A worm gearmotor raises and lowers a soil probe by a toothed stainless bar. The part wanted joins the motor to the bar and turns an encoder. The datum is on the motor's axis, level with the middle of the bar; z points to the motor.

1. Bar: 16 mm round, module 1 teeth, 20°, pitch line 10 mm from the axis and 7 mm from the bar's centre.
2. Motor: flange at z = 16; shaft 8 mm with a flat 3.5 mm from its centre, reaching to z = 1.
3. Far bearing: a 626 (6 x 19 x 6), from z = -10 to -16.
4. Encoder hub: 6 mm bore, from z = -16 to -27. It must read the bar's motion without the worm's play.
5. Housing: bored 24 mm from the motor side to z = -7, then 16 mm.
6. Load 67 N at the teeth, 100 rpm, stop and go, dusty.

Two a year. A hole in the housing gives a key access at z = 10.5.

With the pitch line 10 mm away, module 1 gives 20 teeth. I make gear, hub and spindle in one piece, so the encoder turns rigidly with the teeth and the worm's play stays out of the reading.

Brass C360 is turned, then hobbed. It runs against stainless steel without seizing, and the load is light: the round bar meets about 7.7 mm of the 12 mm face, and 67 N on that is about 27 MPa at the tooth root.

Toward the motor a 16 mm hub, up to z = 15, stays 1 mm off the flange. Its 8.02 mm bore ends at z = 0, 1 mm beyond the shaft's end. The bearing already sets the part's place endways: in a bore that ended at z = 1, a shaft 0.2 mm too long would push the bearing out of its seat or keep the motor's flange off the housing. The bearing and the set screw, tightened once the motor is screwed on, hold the part endways. An M4 set screw at z = 10.5 stands on the flat, with 4 mm of wall for its thread.

Away from the motor a 9 mm shoulder meets the bearing's inner ring at z = -10. The spindle beyond it is 5.994 mm, a sliding fit in bearing and encoder, and ends at z = -27. The largest diameter is 22 mm over the teeth, so the whole part goes in through the 24 mm bore.

CAD program (build123d, mm):

```python
"""Z pinion. z points to the motor, whose shaft ends short of the bore's floor. The spindle slides into the bearing, and the encoder's hub shuts the inner ring in."""

from math import acos, cos, pi, radians, sin, tan
from build123d import *

SLIP = 0.02
BEARING_FIT = 0.006  # g5 on a spindle, K7 in a housing
LEAD_IN = 0.5
HOUSING_HALF = 16
Z_MODULE = 1
Z_TEETH = 20
Z_PINION_W = 12
Z_HUB_D = 16
Z_HUB_SCREW = 10.5
Z_SPINDLE_D = 6
Z_SPINDLE_END = 27
MOTOR_SHAFT = 8
BEARING_W = 6
WORM_SHAFT_L = 15
SHAFT_GAP = 1  # under the motor shaft's end, since the bearing sets the pinion's place endways
X = Vector(1, 0, 0)
DOWN = (Align.CENTER, Align.CENTER, Align.MAX)


def facing(point, way):
    """A place whose z looks out of a face: for a hole, and for the screw in it."""
    return Location(Plane(Vector(point), z_dir=way))


def hole(d, depth, lead=0.0):
    """A flat-bottomed or through hole below each current place, with its lead-in."""
    Cylinder(d / 2, depth, align=DOWN, mode=Mode.SUBTRACT)
    if lead:
        Cone(d / 2, d / 2 + lead, lead, align=DOWN, mode=Mode.SUBTRACT)


def half_section(*points):
    """A turned outline from (diameter, z) corners."""
    with BuildSketch(Plane.XZ) as sketch:
        with BuildLine():
            Polyline([(d / 2, z) for d, z in points], close=True)
        make_face()
    return sketch.sketch


def backlash(module):
    return 0.08 * module


def gear(module, teeth):
    """Involute teeth, 20 degrees; one tooth points along +x."""
    pitch, base = module * teeth / 2, module * teeth / 2 * cos(radians(20))
    root, tip = pitch - 1.25 * module, pitch + module
    involute = lambda r: tan(acos(base / r)) - acos(base / r)
    half = lambda r: (pi * module / 2 - backlash(module)) / (2 * pitch) + involute(pitch) - involute(max(r, base))
    polar = lambda r, a: (r * cos(a), r * sin(a))
    start = max(root, base)
    radii = [start + (tip - start) * f for f in (0, 0.15, 0.4, 0.7, 1)]
    with BuildSketch() as sketch:
        with BuildLine():
            for k in range(teeth):
                a, step = 2 * pi * k / teeth, 2 * pi / teeth
                for side in (-1, 1):
                    Spline([polar(r, a + side * half(r)) for r in radii])
                    if root < base:
                        Line(polar(root, a + side * half(root)), polar(base, a + side * half(base)))
                ThreePointArc(polar(tip, a - half(tip)), polar(tip, a), polar(tip, a + half(tip)))
                ThreePointArc(polar(root, a + half(root)), polar(root, a + step / 2), polar(root, a + step - half(root)))
        make_face()
    return sketch.sketch


spindle, seat, half, end = Z_SPINDLE_D - BEARING_FIT, BEARING_W - HOUSING_HALF, Z_PINION_W / 2, HOUSING_HALF - 1
with BuildPart() as part:
    extrude(gear(Z_MODULE, Z_TEETH), half, both=True)
    revolve(half_section((0, -Z_SPINDLE_END), (spindle - 1, -Z_SPINDLE_END), (spindle, 0.5 - Z_SPINDLE_END), (spindle, seat), (9, seat), (9, 0),
                         (Z_HUB_D, 0), (Z_HUB_D, end), (0, end)), Axis.Z)
    with Locations((0, 0, end)):
        hole(MOTOR_SHAFT + SLIP, end - HOUSING_HALF + WORM_SHAFT_L + SHAFT_GAP, LEAD_IN)
    with Locations(facing((-Z_HUB_D / 2, 0, Z_HUB_SCREW), -X)):
        hole(4, Z_HUB_D / 2)

result = part.part
```
